- Holds motor and gears in a toy robot's foot. Each foot has one.
- Datum: x from the wheel's middle; (y rearward, z above floor).
- Motor: can 20.1 mm, 15.1 over flats, front at x 7.6, on (4.7, 17.5). Its front boss is 6.1 mm. A boss in the foot, 0.15 mm behind its rear bearing, keeps it in the case.
- Gears turn on 2 mm pins at (11.1, 13.6), (16.3, 21.6) and (25.6, 19.8). They begin at x 9.7, 9.7 and 7.2; tip radii are 5.8, 7.3 and 7.3.
- Axle: 2 mm, at (27.5, 11). Its gear begins at x 7.2, tip radius 6.8.
- The wheel reaches x 4; the sole's top is at z 3.4.
- A cover, 1.3 mm thick, closes the gears at x 15.6. Its 2 x 6 tapping screws stand at (4.5, 24.3) and (19, 6.9).
- The foot's halves have facing 2.7 mm bores at (-7, 21.2) and (1.5, 7.4), mouths at x ±18.
- Peak wheel torque 67 mN m; greased.
- 400,000 a year.

The gears mesh properly only if motor and pins sit in one part, so the case is a single tray with the motor's sleeve on its back. ABS is stiff enough: the last gear's teeth carry 67 / 6.5 = 10 N. The cavity forms the gear side and the core the sleeve, in one straight pull.

Walls are nominally 1.3 mm, with inside corners of 0.65 mm. Draft thins those of the gear rooms to 1.0 mm at the cover, and the sleeve from 1.5 mm at its root to 1.1 mm at its end. Each gear has a round room with at least 0.45 mm over its tips. The last stage lies closer to the wheel, so the floor drops there to x 6. Its outer face is then at x 4.7, 0.7 mm from the wheel.

The axle gear's tips come down to z 4.2. Above a sole at 3.4 there is no room for a wall, so the case is open below and the sole closes it.

The sleeve fits the can's flats, which stop the motor turning, and a 6.2 mm hole centres its boss. Pins sit 1.55 mm deep in raised seats.

Two posts end in 2.6 mm tips that the foot's halves grip, so no screws fix the case to the foot. Two pilots take the cover's screws.

The model, in build123d:

```python
"""Gear case. A tray for the gears, with the motor's sleeve on its back and two posts that the foot's halves grip."""

import math
from typing import NamedTuple
from build123d import *

DRAFT = 1.5
BOSS_DRAFT = 0.75
PIN_DRAFT = 0.6


class Screw(NamedTuple):
    """A tapping screw, and the boss, spigot and well that take it."""
    d: float
    length: float
    head: float
    pilot: float
    boss: float
    spigot: float
    well: float
    tube: float


SMALL = Screw(2, 6, 3.8, 1.6, 4.4, 3.6, 4.2, 6.4)
WHEEL_D = 22
DRIVEN_AXLE = (27.5, WHEEL_D / 2)
AXLE_D = 2
PIN_SEAT = 1.7
MODULE = 0.5
SHIFT = 0.3
ADDENDUM = 0.9
STAGES = ((8, 22), (10, 28), (10, 28), (10, 26))
MOTOR_AT, MOTOR_X, TRAIN_ANGLES = (4.7, 17.5), 7.6, (-31, 57)
GEAR_X = (9.7, 9.7, 7.2)
TIP_ROOM = 0.5  # room over the gears' tips; the deeper room of the last stage has 0.45
CASE_WALL, CASE_TOP, CASE_FOOT, SLEEVE_L, MOUNT_X = 1.3, 15.6, 4.2, 15, 18
CASE_FILLET = CASE_WALL / 2
CASE_SCREWS, CASE_MOUNTS = ((4.5, 24.3), (19, 6.9)), ((-7, 21.2), (1.5, 7.4))
DC_MOTOR_D = 20.1  # can diameter
DC_MOTOR_FLATS = 15.1  # thickness over the can's flats
DC_MOTOR_BOSS = 6.1  # boss round the shaft, diameter
X, Y, Z = Vector(1, 0, 0), Vector(0, 1, 0), Vector(0, 0, 1)
FAR = 60  # past every shell


class Half(NamedTuple):
    """One side of a seam. A place in it is (a, z) on the seam and h, its height along the pull of the mould."""
    axis: str
    side: int
    lean: float = 0

    @property
    def pull(self):
        return (X if self.axis == "x" else Y) * self.side

    def at(self, a, z, h=0):
        return (Y if self.axis == "x" else X) * a + Vector(self.lean * z, 0, z) + self.pull * h

    def plane(self, a, z, h=0):
        return Plane(self.at(a, z, h), x_dir=Y if self.axis == "x" else X, z_dir=self.pull)


OUTER = Half("x", 1)


def slope(degrees):
    return math.tan(math.radians(degrees))


def polar(centre, radius, degrees):
    return centre[0] + radius * math.cos(math.radians(degrees)), centre[1] + radius * math.sin(math.radians(degrees))


def oblong(a0, a1, z0, z1, radius=0):
    return (a0, z0, radius), (a1, z0, radius), (a1, z1, radius), (a0, z1, radius)


def corners(points):
    """Each corner with the directions toward its two neighbours."""
    spots = [Vector(p[0], p[1]) for p in points]
    return [(p, (spots[k - 1] - p).normalized(), (spots[(k + 1) % len(spots)] - p).normalized()) for k, p in enumerate(spots)]


def inset(points, depth):
    """The outline with every side moved inward by depth."""
    turn = math.copysign(1, sum(p[0] * q[1] - q[0] * p[1] for p, q in zip(points, (*points[1:], points[0]))))
    moved = []
    for given, (p, back, on) in zip(points, corners(points)):
        m, n = back.cross(Z) * turn, Z.cross(on) * turn
        p += (m + n) * (depth / (1 + m.dot(n)))
        moved.append((p.X, p.Y, *given[2:]))
    return tuple(moved)


def outline(half, points, h):
    """A closed wire at height h; a corner's third number rounds it."""
    edges, ends = [], []
    for given, (p, back, on) in zip(points, corners(points)):
        radius, angle = sum(given[2:]), math.radians(back.get_angle(on)) / 2
        arc = [p + back * (radius / math.tan(angle)), p + (back + on).normalized() * (radius / math.sin(angle) - radius), p + on * (radius / math.tan(angle))] if radius else [p]
        ends.append([half.at(q.X, q.Y, h) for q in arc])
    for arc, following in zip(ends, (*ends[1:], ends[0])):
        if len(arc) > 1:
            edges.append(Edge.make_three_point_arc(*arc))
        edges.append(Edge.make_line(arc[-1], following[0]))
    return Wire(edges)


def stack(half, points, *levels):
    """A solid through the outline at each (height, inset)."""
    return Solid.make_loft([outline(half, inset(points, depth), h) for h, depth in levels], ruled=True)


def prism(half, points, low=-2, high=FAR / 2, draft=DRAFT, true_at=0):
    """The outline drawn along the pull. It narrows as it rises (widens, if draft is negative), and has its size at true_at."""
    return stack(half, points, *((h, (h - true_at) * slope(draft)) for h in (low, high)))


def turned(half, centre, profile):
    """A round feature about the pull, from its (radius, height) profile."""
    plane = half.plane(*centre)
    ring = [(0, profile[0][1]), *profile, (0, profile[-1][1])]
    points = [plane.from_local_coords((r, 0, h)) for k, (r, h) in enumerate(ring) if (r, h) != ring[k - 1] or not k]
    return Solid.revolve(Face(Wire.make_polygon(points)), 360, Axis(plane.origin, plane.z_dir))


def post(half, centre, d, start, end, draft=BOSS_DRAFT):
    """A round post or hole, d across at start, that widens toward end."""
    return turned(half, centre, ((d / 2, start), (d / 2 + abs(end - start) * slope(draft), end)))


def gear_train():
    """The centres from the motor to the axle."""
    spans = [MODULE * sum(stage) / 2 for stage in STAGES]
    first = polar(MOTOR_AT, spans[0], TRAIN_ANGLES[0])
    second = polar(first, spans[1], TRAIN_ANGLES[1])
    gap = math.dist(second, DRIVEN_AXLE)
    corner = math.acos((gap ** 2 + spans[2] ** 2 - spans[3] ** 2) / (2 * gap * spans[2]))
    return MOTOR_AT, first, second, polar(second, spans[2], bearing(second, DRIVEN_AXLE) + math.degrees(corner)), DRIVEN_AXLE


def bearing(a, b):
    return math.degrees(math.atan2(b[1] - a[1], b[0] - a[0]))


TRAIN = gear_train()


def tip_radius(teeth):
    return MODULE * (teeth / 2 + ADDENDUM + (SHIFT if teeth < 17 else -SHIFT))


def gear_rooms(grow, start, end, draft):
    """A round room for each gear, from one x to another."""
    radii = (DC_MOTOR_BOSS / 2 + 0.4, *(tip_radius(wheel) + TIP_ROOM for _, wheel in STAGES))
    return [post(OUTER, centre, 2 * (radius + grow), start, end, draft) for centre, radius in zip(TRAIN, radii)]


def case_block(wall, start, end, draft):
    """The walls round those rooms, with the screws' bosses."""
    web = (CASE_SCREWS[1], TRAIN[4], TRAIN[2], CASE_SCREWS[0], TRAIN[0], TRAIN[1])
    return [prism(OUTER, web, start, end, draft, start), *gear_rooms(wall, start, end, -draft), *(post(OUTER, place, SMALL.boss + 0.3, start, end, -draft) for place in CASE_SCREWS)]


def motor_outline(grow, x):
    with BuildSketch(Plane.YZ.offset(x)) as plan:
        with Locations(MOTOR_AT):
            Circle(DC_MOTOR_D / 2 + grow)
            Rectangle(FAR, DC_MOTOR_FLATS + 2 * grow, mode=Mode.INTERSECT)
        fillet(plan.vertices().filter_by(lambda corner: abs(corner.Y - MOTOR_AT[1]) > 1), CASE_FILLET + grow)
    return plan.sketch


def floored(room, end):
    """A pocket of the case, with a fillet round its floor at that end along x."""
    return room.fillet(CASE_FILLET, room.faces().sort_by(Axis.X)[end].edges())


def under_case():
    """The sole closes the case under the axle gear."""
    return stack(OUTER, oblong(-FAR, FAR, -FAR, CASE_FOOT), (0, -0.12), (MOTOR_X, 0), (FAR / 2, -0.4))


SUMP = [(centre, tip_radius(teeth) + 0.45) for centre, teeth in zip(TRAIN[3:], STAGES[3])]


def sump_outline(grow, x):
    """The plan of the deeper room for the last stage."""
    with BuildSketch(Plane.YZ.offset(x)) as plan:
        for centre, radius in SUMP:
            with Locations(centre):
                Circle(radius + grow)
    return plan.sketch


floor, sump, end = MOTOR_X + CASE_WALL, GEAR_X[2] - 1.2, MOUNT_X - 0.08
seats = (*zip(TRAIN[1:4], GEAR_X), (DRIVEN_AXLE, GEAR_X[2]))
with BuildPart() as case:
    add(case_block(CASE_WALL, MOTOR_X, CASE_TOP, 1))
    extrude(motor_outline(CASE_WALL + 0.25, floor - 0.2), SLEEVE_L + CASE_WALL, dir=-X, taper=BOSS_DRAFT)
    fillet(case.edges(Select.NEW).sort_by(SortBy.LENGTH)[-1], CASE_FILLET)
    extrude(sump_outline(CASE_WALL - 0.1, MOTOR_X), MOTOR_X + CASE_WALL - sump, dir=-X)
    add([floored(room, 0) for room in gear_rooms(0, floor, CASE_TOP + 1, 1)], mode=Mode.SUBTRACT)
    add([floored(post(OUTER, centre, 2 * radius, sump, floor + CASE_FILLET, 0), 0) for centre, radius in SUMP], mode=Mode.SUBTRACT)
    add([post(OUTER, centre, AXLE_D + 2.4, x - 0.15, x - 2) for centre, x in seats])
    add([turned(OUTER, mount, ((1, -end - 2.4), (1.28, -end - 2.1), (1.31, -end), (1.82, -end), (2.15, MOTOR_X), (2, end), (1.31, end), (1.28, end + 2.1), (1, end + 2.4))) for mount in CASE_MOUNTS])
    add(floored(extrude(motor_outline(0.05, MOTOR_X), SLEEVE_L + 1, dir=-X, taper=-PIN_DRAFT, mode=Mode.PRIVATE), -1), mode=Mode.SUBTRACT)
    add([post(OUTER, centre, AXLE_D + 0.05, x - PIN_SEAT, x, 0) for centre, x in seats[:3]], mode=Mode.SUBTRACT)
    add([post(OUTER, place, SMALL.pilot - 0.1, floor + 0.6, FAR / 2, PIN_DRAFT) for place in CASE_SCREWS], mode=Mode.SUBTRACT)
    add([post(OUTER, MOTOR_AT, DC_MOTOR_BOSS + 0.1, 0, floor + CASE_FILLET, 0), post(OUTER, DRIVEN_AXLE, AXLE_D + 0.2, 0, floor, 0), under_case()], mode=Mode.SUBTRACT)
    add(prism(OUTER, oblong(DRIVEN_AXLE[0] - 4.6, DRIVEN_AXLE[0] + 4.6, 0, CASE_FOOT + 1.6), sump, FAR / 2, -1, sump), mode=Mode.SUBTRACT)

result = case.part
```
